Roof and deck over the crawler's engine bay, ten a year. Datum: track centre; x forward, y left, deck top z = 1240.

- Welded between side plates whose inner faces are at y ±284.8.
- Rear: clear the radiator's corner, x −1040, z 1135. Front: come down to z 1192 at x 672. From x 585 on, upright horns stand outside y ±243.
- M6 fixings: valves x −110/190, y −60/100; controller x 290/540, y 90/210; its cover x 280/550, y 8/258; hatch x −883/−640/−317, y ±246; gauge 95, −238; air inlet x 254/366, y −200.
- The inlet's 57 mm pipe passes at 310, −200.
- The hatch covers x −895 to −305, y ±258; leave the engine open under it.
- Hoses rise within x −90 to 215, y 135 to 235, and x −10 to 200, y −225 to −130.

The underside can't be reached once fitted. People step on it. Rain, oil.

One sheet spans both side plates, so the deck has no welded seam between them. I take 3 mm S235: it folds easily, welds to the sides and bears a foot. Plain paint would be slippery under rain and oil, so grit goes into the wet top coat wherever a foot can land, both slopes included. The tapped holes, the units' seats, the hatch's rim and 10 mm round the hose windows are masked. The hatch takes up 590 × 516 mm of the deck, so I ask its designer for the same grit on its top.

Two folds shape it. The rear slopes down by about 31° and passes some 19 mm over the radiator's corner. The front drops by about 24° to meet z 1192. Between them lies a flat deck for the valves and controller.

All openings are cut by laser before folding. The engine opening is 24 mm smaller all round than the hatch, which leaves a rim for the hatch's screws. The pipe hole is 62 mm for the 57 mm pipe. The two hose windows have 25 mm corners, but the laser leaves their edges bare and sharp all round, and a hose that lies against them would chafe through. Both windows therefore get a push-on, oil-resistant nylon edge strip for 3 mm sheet, with lips of 8 mm at most, after painting and before the hoses go in. The strip may be 2 mm thick at the edge, so the windows are cut 2 mm larger all round than the hoses' space. The gauge's 22 mm foot reaches the window beside it, and a corner can stand 1.7 mm over the edge, so the strip is trimmed flush with the deck for 30 mm there, and the gauge seats on the sheet.

Nobody can hold a nut underneath, so the M6 holes are tapped in the sheet. Three threads are enough for units that stand on the deck.

From x 560 forward both sides are cut back to y ±242, 1 mm clear of the horns.

CAD program (CadQuery, mm):

```python
"""Hood."""

import cadquery as cq

T2 = 1.9
T3 = 3.04
T5 = 4.76
T8 = 7.94
BEND_R = {T3: 4}
SIDE_Y = 275
SIDE_OUT = SIDE_Y + T8
SURROUND_Y = SIDE_OUT + T2  # half the deck's width, to the side plates' inner faces
HOOD_Z = 1240
HATCH_X, HATCH_Y = (-895, -305), 258  # over the engine
HATCH_SCREWS = [(x, y) for x in (HATCH_X[0] + 12, -640, HATCH_X[1] - 12) for y in (12 - HATCH_Y, HATCH_Y - 12)]
HORN_Y = (248, 352)
VALVE_SCREWS = [(x, y) for x in (-110, 190) for y in (-60, 100)]
CONTROLLER_SCREWS = [(x, y) for x in (290, 540) for y in (90, 210)]
COVER_SCREWS = [(x, y) for x in (280, 550) for y in (8, 258)]
COUPLER_X = 672
AIR_INLET, INLET_SCREWS = (310, -200), [(-56, 0), (56, 0)]  # the pipe's centre, and its screws' offsets from it
GAUGE_AT = (95, -238)


def oblong(x0, y0, x1, y1, r):
    centre = cq.Location(cq.Vector((x0 + x1) / 2, (y0 + y1) / 2, 0))
    return cq.Sketch().push([centre]).rect(x1 - x0, y1 - y0).reset().vertices().fillet(r)


def folded(points, t):
    """The sharp-cornered section of a folded sheet: one skin runs through the points, and the metal lies to its left."""
    skin = [cq.Vector(x, y, 0) for x, y in points]
    lefts = [cq.Vector(0, 0, 1).cross(b - a).normalized() for a, b in zip(skin, skin[1:])]
    pairs = zip([lefts[0], *lefts], [*lefts, lefts[-1]])
    other = [p + (a + b) * (t / (1 + a.dot(b))) for p, (a, b) in zip(skin, pairs)]
    return [(p.x, p.y) for p in skin + other[::-1]]


def make_hood():
    """Grit in the top coat gives a foot its grip. The hose windows are 2 larger all round than the hoses' space, for their edge strip."""
    section = folded([(-1072, 1135), (-900, HOOD_Z - T3), (570, HOOD_Z - T3), (COUPLER_X, 1192)], T3)
    hood = (
        cq.Workplane("XZ", origin=(0, SURROUND_Y, 0))
        .polyline(section)
        .close()
        .extrude(2 * SURROUND_Y)
        # the bends, inside and outside
        .edges("|Y").edges(">>Z[-2]").fillet(BEND_R[T3])
        .edges("|Y").edges(">>Z").fillet(BEND_R[T3] + T3)
    )

    inlet_screws = [(AIR_INLET[0] + x, AIR_INLET[1] + y) for x, y in INLET_SCREWS]
    hood = (
        hood.copyWorkplane(cq.Workplane("XY", origin=(0, 0, HOOD_Z)))
        .pushPoints(VALVE_SCREWS + CONTROLLER_SCREWS + COVER_SCREWS + HATCH_SCREWS + [GAUGE_AT] + inlet_screws)
        .hole(6)
        .pushPoints([AIR_INLET])
        .hole(62)
    )

    windows = (
        cq.Workplane("XY", origin=(0, 0, HOOD_Z - 10))
        .placeSketch(
            oblong(-92, 133, 217, 237, 25),
            oblong(-12, -227, 202, -128, 25),
            oblong(HATCH_X[0] + 24, 24 - HATCH_Y, HATCH_X[1] - 24, HATCH_Y - 24, 25),
        )
        .extrude(20)
    )

    notch_y = HORN_Y[0] - T5 - 1
    notch = cq.Workplane("XY").box(140, 300 - notch_y, 160, centered=False).translate((560, notch_y, 1100))
    return hood.cut(windows).cut(notch).cut(notch.mirror("XZ"))


result = make_hood()
```
